This closes the electronics box on a servo motor against water jets and knocks, and sheds heat from the upper board. The box holds up to 700 V DC, and its tray is earthed. Datum: the middle of the front edge, at the seam. The tray below is 70 x 190 mm, with a seal 0.4 mm proud and M4 threads 22 mm either side at 8.5 mm, 27 mm at 119 mm and 30 mm at 185 mm. A capacitor, 31.5 x 20 mm, centred at 27.3 mm, rises to 11.6 mm. A board behind it has parts up to 13.2 mm, but is bare round (-4, 63), and a soft heat pad up to 14.2 mm. On top, at 65 mm, a clear cover with a foam seal of 36 x 25 mm needs an M3 thread at (-4, 63), light openings at (-12.5, 63), (-12.5, 58.2), (8, 58.2) and (12.8, 58.2), and a plug opening of 12 x 6.5 mm at (6, 69). Stay below 25 mm. 4,000 a year.

The lid must be stiff enough to press its seal and must conduct heat, so it is die cast in A380 and powder coated. Its four sides have at least 1.5° of draft outside and 3° inside. The sides of the nose's raised middle band, which stand up to 2 mm high, and the walls of the port's groove would drag in the die if they were upright, so they have 3° too. The groove widens from its floor, where the seal keeps its play.

The outside stands 17.2 mm high, with low ridges 0.8 mm above that. The roof is 3.5 mm thick, so the ceiling is at 13.7 mm: clear of the board's parts, and 0.5 mm into the heat pad. Shallow flutes leave 2.2 mm.

The nose curves down. At the capacitor's front edge the plain ceiling would be at 10.6 mm, below its 11.6 mm top. So the middle band stays higher, and a vault under it gives 12.7 mm there.

The front screws sit in sunk bores on a 10 mm seat, the middle ones in bores down to 4.5 mm, and the rear ones in open corner notches. On coated seats alone the screws wouldn't surely earth the lid, and a fault inside could put 700 V on it. So the rear screw at x = +30 mm has a bare seat on its ledge, 8.5 mm across and milled 0.3 mm deep after coating. A toothed washer under its head bites into the metal and locks the screw, which has no thread lock and leads to the earthed tray. The tray's designer is asked to keep that screw's thread free of paint. A 0.6 mm groove holds the port's foam seal, and a small boss under the roof lengthens the M3 thread. The boss reaches down to 12.5 mm, over the bare spot of the board.

CAD program (build123d, mm):

```python
"""Lid."""

import math
from build123d import *

OUTSIDE_DRAFT, INSIDE_DRAFT, CAST_R = 1.5, 3, 0.6  # die castings
CLEAR = {3: 3.4, 4: 4.5}  # clearance holes for M3 and M4
DRIVE_W, DRIVE_L, DRIVE_CORNER = 70, 190, 2
ROOM_HALF, ROOM_FRONT, ROOM_REAR, ROOM_R = 30, 15, 185, 2.5
WAIST_HALF, WAIST, TAIL_HALF, TAIL, BOSS_R = 20, (111, 127), 22, 176, 5  # the room's way round the lid screws
NOSE_POCKETS = [(0, 32), (-29.4, 5.5), (29.4, 5.5)]  # middle and width
NOSE_POCKET_Y, NOSE_POCKET_L = 6.3, 6.5
FRONT_SCREW, MIDDLE_SCREW, REAR_SCREW = (22, 8.5), (27, 119), (30, 185)
LID_H, LID_ROOF, LID_EDGE = 17.2, 3.5, 1
NOSE_Y, SHOULDER_R, BAND_Y, BAND_R, BAND_W = 49, 165, 45, 230, 43
LEAN_Y, LEAN_Z, LEAN_TOP = 122, 6.7, 32.6
NOTCH_X, NOTCH_Y, NOTCH_R, LEDGE = 25.5, 180.5, 4.5, 4.5
BOND_SPOT, BOND_SPOT_DEPTH = 8.5, 0.3  # bare seat of the screw that earths the lid, milled after coating
VAULT, VAULT_ROOF = (37, 27), 2.8  # the room rises under the band, over the bus capacitor
LID_BORE, FRONT_SEAT = 8.4, 10
FLUTE_W, FLUTE_PITCH, FLUTE_DEPTH, FLUTE_Y, FLUTE_BREAK, FLUTE_BREAK_DEPTH = 6, 8, 1.3, (84, 170), (119, 134), 0.25
RIDGE_X, RIDGE_H, RIDGE_Y, RIDGE_RAMP, RIDGE_SCALLOP = (20, 25.5), 0.8, (54, 158), 6, 6.8
PORT_Y = 65
PORT = (39, 28, 3.1)
PORT_WALL = 1.3
PORT_SEAL_W = 2.4
PORT_SEAL_PLAY = 0.2
PORT_GROOVE = 0.6
PORT_SCREW, PORT_BOSS_D, PORT_BOSS_H = (-4, -2), 6.5, 1.2
LIGHTS = [(-12.5, -2), (-12.5, -6.8), (8, -6.8), (12.8, -6.8)]
PIPE_HOLE = 2.8
OPTION_WINDOW, OPTION_R, OPTION_AT = (12, 6.5), 2.2, (6, 4)
LOW = (Align.CENTER, Align.CENTER, Align.MIN)
HIGH = (Align.CENTER, Align.CENTER, Align.MAX)


def both(*spots):
    """Each place, and its twin on the other side."""
    return [(side * x, y) for x, y in spots for side in (-1, 1)]


def at_z(z, spots):
    return [(x, y, z) for x, y in spots]


LID_SCREWS = both(FRONT_SCREW, MIDDLE_SCREW, REAR_SCREW)
BOND_SCREW = LID_SCREWS[-1]  # with a toothed washer, and no thread lock
LID_LIGHTS = [(x, PORT_Y + y) for x, y in LIGHTS]
LID_PORT_SCREW = (PORT_SCREW[0], PORT_Y + PORT_SCREW[1])
LID_OPTION = (OPTION_AT[0], PORT_Y + OPTION_AT[1])


def rounded(corners, grow=0.0):
    """A closed outline from (x, y, corner radius), listed anticlockwise, and grown all round by so much."""
    grown = []
    for before, (x, y, radius), after in zip(corners[-1:] + corners, corners, corners[1:] + corners[:1]):
        a, b = Vector(y - before[1], before[0] - x).normalized(), Vector(after[1] - y, x - after[0]).normalized()
        grown.append((Vector(x, y) + (a + b) * (grow / (1 + a.dot(b))), radius and radius + math.copysign(1, a.cross(b).Z) * grow))
    with BuildSketch() as outline:
        with BuildLine():
            FilletPolyline([spot for spot, radius in grown], radius=[radius for spot, radius in grown], close=True)
        make_face()
    return outline.face()


def symmetric(right):
    """All corners of an outline, from those of its right half, bottom to top."""
    return right + [(-x, y, radius) for x, y, radius in reversed(right)]


def oblong(x, y, width, length, radius):
    return [(x + across, y + along, radius) for across, along, radius in symmetric([(width / 2, -length / 2, radius), (width / 2, length / 2, radius)])]


def drafted(corners, start, end, draft, grow=0.0):
    """A wall from z = start to end that draws in by its draft."""
    with BuildPart() as wall:
        loft([Pos(Z=start) * rounded(corners, grow), Pos(Z=end) * rounded(corners, grow - abs(end - start) * math.tan(math.radians(draft)))], ruled=True)
    return wall.part


CASE = oblong(0, DRIVE_L / 2, DRIVE_W, DRIVE_L, DRIVE_CORNER)
ROOM = symmetric([(ROOM_HALF, ROOM_FRONT, ROOM_R), (ROOM_HALF, WAIST[0], ROOM_R), (WAIST_HALF, WAIST[0], BOSS_R), (WAIST_HALF, WAIST[1], BOSS_R),
                  (ROOM_HALF, WAIST[1], ROOM_R), (ROOM_HALF, TAIL, ROOM_R), (TAIL_HALF, TAIL, BOSS_R), (TAIL_HALF, ROOM_REAR, ROOM_R)])
HOLLOWS = [ROOM] + [oblong(x, NOSE_POCKET_Y, width, NOSE_POCKET_L, 2) for x, width in NOSE_POCKETS]


def roof_profile(top, start, radius):
    """The lid from the side: level at the rear, and curving down to the nose from start."""
    with BuildSketch(Plane.YZ) as side:
        with BuildLine():
            nose = TangentArc((start, top), (-1, top - radius + math.sqrt(radius**2 - (start + 1) ** 2)), tangent=(-1, 0))
            Polyline(nose @ 1, (-1, -2), (DRIVE_L + 1, -2), (DRIVE_L + 1, top), nose @ 0)
        make_face()
    return side.sketch


def port_groove():
    """Takes the port seal with play on both sides, and widens from its floor."""
    length, width = (size - 2 * (PORT_WALL + PORT_SEAL_PLAY) for size in PORT[:2])
    floor, top = LID_H - PORT_GROOVE, LID_H + 1
    with BuildPart() as groove:
        add(drafted(oblong(0, PORT_Y, length, width, 1.2), floor, top, -INSIDE_DRAFT, PORT_SEAL_PLAY))
        add(drafted(oblong(0, PORT_Y, length - 2 * PORT_SEAL_W, width - 2 * PORT_SEAL_W, 1), floor, top, INSIDE_DRAFT, -PORT_SEAL_PLAY), mode=Mode.SUBTRACT)
    return groove.part


def lid_skin():
    """The outside of the lid, solid."""
    foot = DRIVE_W / 2 - LEAN_Z * math.tan(math.radians(OUTSIDE_DRAFT))
    with BuildPart() as skin:
        add(drafted(CASE, 0, LID_H + 1, OUTSIDE_DRAFT))
        extrude(roof_profile(LID_H, NOSE_Y, SHOULDER_R), DRIVE_W, both=True, mode=Mode.INTERSECT)
        with BuildPart(mode=Mode.SUBTRACT):  # the rear flanks lean in
            for y, z in ((LEAN_Y - 2, None), (LEAN_Y + 1, LEAN_TOP), (DRIVE_L + 1, LEAN_TOP)):
                with BuildSketch(Plane.XZ.offset(-y)):
                    Polygon((foot, LEAN_Z), (DRIVE_W, LEAN_Z), (DRIVE_W, LID_H), (z or foot, LID_H), align=None)
            loft(ruled=True)
            mirror(about=Plane.YZ)
        for x, y in both((NOTCH_X + 10, NOTCH_Y + 10)):  # notches for the rear screws
            add(drafted(oblong(x, y, 20, 20, NOTCH_R), LEDGE, LID_H + 1, -2), mode=Mode.SUBTRACT)
        top = [face for face in skin.faces() if face.normal_at().Z > 0.9 and face.center().Z > LEAN_Z + 1]
        rim = [edge for face in top for edge in face.edges() if abs(edge.center().Y - NOSE_Y) > 0.01]
        fillet(rim, LID_EDGE)
        with BuildPart() as band:  # the middle of the nose stays higher than its shoulders
            add(drafted(oblong(0, NOSE_Y / 2 + 2, DRIVE_W, NOSE_Y + 4, DRIVE_CORNER), 0, LID_H + 1, OUTSIDE_DRAFT))
            extrude(roof_profile(LID_H, BAND_Y, BAND_R), DRIVE_W, both=True, mode=Mode.INTERSECT)
            with BuildSketch():  # its sides draw in from the seam
                Rectangle(BAND_W, 4 * BAND_Y)
            extrude(amount=LID_H + 1, taper=INSIDE_DRAFT, mode=Mode.INTERSECT)
            fillet(band.faces().sort_by_distance((0, BAND_Y / 2, LID_H))[0].edges().filter_by(lambda edge: edge.center().Y < BAND_Y - 1), LID_EDGE)
        with BuildPart():  # a low ridge on each side of the flutes
            for y, high in ((RIDGE_Y[0], -0.1), (RIDGE_Y[0] + RIDGE_RAMP, RIDGE_H), (RIDGE_Y[1] - RIDGE_RAMP, RIDGE_H), (RIDGE_Y[1], -0.1)):
                with BuildSketch(Plane.XZ.offset(-y)):
                    with Locations((0, LID_H + high - RIDGE_H)):
                        Polygon((RIDGE_X[0], -1), (RIDGE_X[1] + 0.5, -1), (RIDGE_X[1], RIDGE_H), (RIDGE_X[0], -0.05), align=None)
            loft(ruled=True)
            with Locations((*MIDDLE_SCREW, LID_H)):  # scalloped round the middle screw
                Cone(RIDGE_SCALLOP - RIDGE_H / 2, RIDGE_SCALLOP + RIDGE_H / 2, 2 * RIDGE_H, mode=Mode.SUBTRACT)
            mirror(about=Plane.YZ)
        for k in range(-2, 3):
            banks = [FLUTE_Y] if abs(k) == 2 else [(FLUTE_Y[0], FLUTE_BREAK[0]), (FLUTE_BREAK[1], FLUTE_Y[1])]
            for (front, rear), depth in [(bank, FLUTE_DEPTH) for bank in banks] + [(FLUTE_Y, FLUTE_BREAK_DEPTH)] * (abs(k) < 2):
                with BuildSketch(Plane.XY.offset(LID_H)):
                    with Locations((k * FLUTE_PITCH, (front + rear) / 2)):
                        RectangleRounded(FLUTE_W, rear - front, 0.8)
                extrude(amount=-depth, taper=8, mode=Mode.SUBTRACT)
        for spots, seat in ((LID_SCREWS[:2], FRONT_SEAT), (LID_SCREWS[2:4], LEDGE)):
            with Locations(*at_z(seat, spots)):
                Cone(LID_BORE / 2, LID_BORE / 2 + 0.6, LID_H, align=LOW, mode=Mode.SUBTRACT)
        add(port_groove(), mode=Mode.SUBTRACT)
    return skin.part


def lid_casting():
    ceiling = LID_H - LID_ROOF
    with BuildPart() as lid:
        add(lid_skin())
        with BuildPart(mode=Mode.SUBTRACT) as rooms:
            add([drafted(hollow, 0, LID_H, INSIDE_DRAFT) for hollow in HOLLOWS])
            extrude(roof_profile(ceiling, NOSE_Y, SHOULDER_R), DRIVE_W, both=True, mode=Mode.INTERSECT)
            fillet([edge for edge in rooms.edges() if min(end.Z for end in edge.vertices()) > 1 and abs(edge.center().X) + abs(edge.center().Y - NOSE_Y) > 0.01], CAST_R)
        with BuildPart(mode=Mode.SUBTRACT) as vault:
            add(drafted(oblong(0, ROOM_FRONT + VAULT[1] / 2, *VAULT, ROOM_R), 0, LID_H, INSIDE_DRAFT))
            extrude(roof_profile(LID_H - VAULT_ROOF, BAND_Y, BAND_R), DRIVE_W, both=True, mode=Mode.INTERSECT)
            fillet(vault.faces().sort_by(Axis.Z)[-1].edges(), CAST_R)
        with Locations((*LID_PORT_SCREW, ceiling)):
            Cone(PORT_BOSS_D / 2 - 0.2, PORT_BOSS_D / 2, PORT_BOSS_H, align=HIGH)
    return lid.part


with BuildPart() as lid:
    add(lid_casting())
    with BuildSketch():
        with Locations(*LID_SCREWS):
            Circle(CLEAR[4] / 2)
        with Locations(*LID_LIGHTS):
            Circle(PIPE_HOLE / 2)
        with Locations(LID_PORT_SCREW):
            Circle(1.5)
        with Locations(LID_OPTION):
            RectangleRounded(*OPTION_WINDOW, OPTION_R)
    extrude(amount=LID_H + 1, mode=Mode.SUBTRACT)
    with Locations((*BOND_SCREW, LEDGE)):
        Cylinder(BOND_SPOT / 2, 2 * BOND_SPOT_DEPTH, mode=Mode.SUBTRACT)

result = lid.part
```
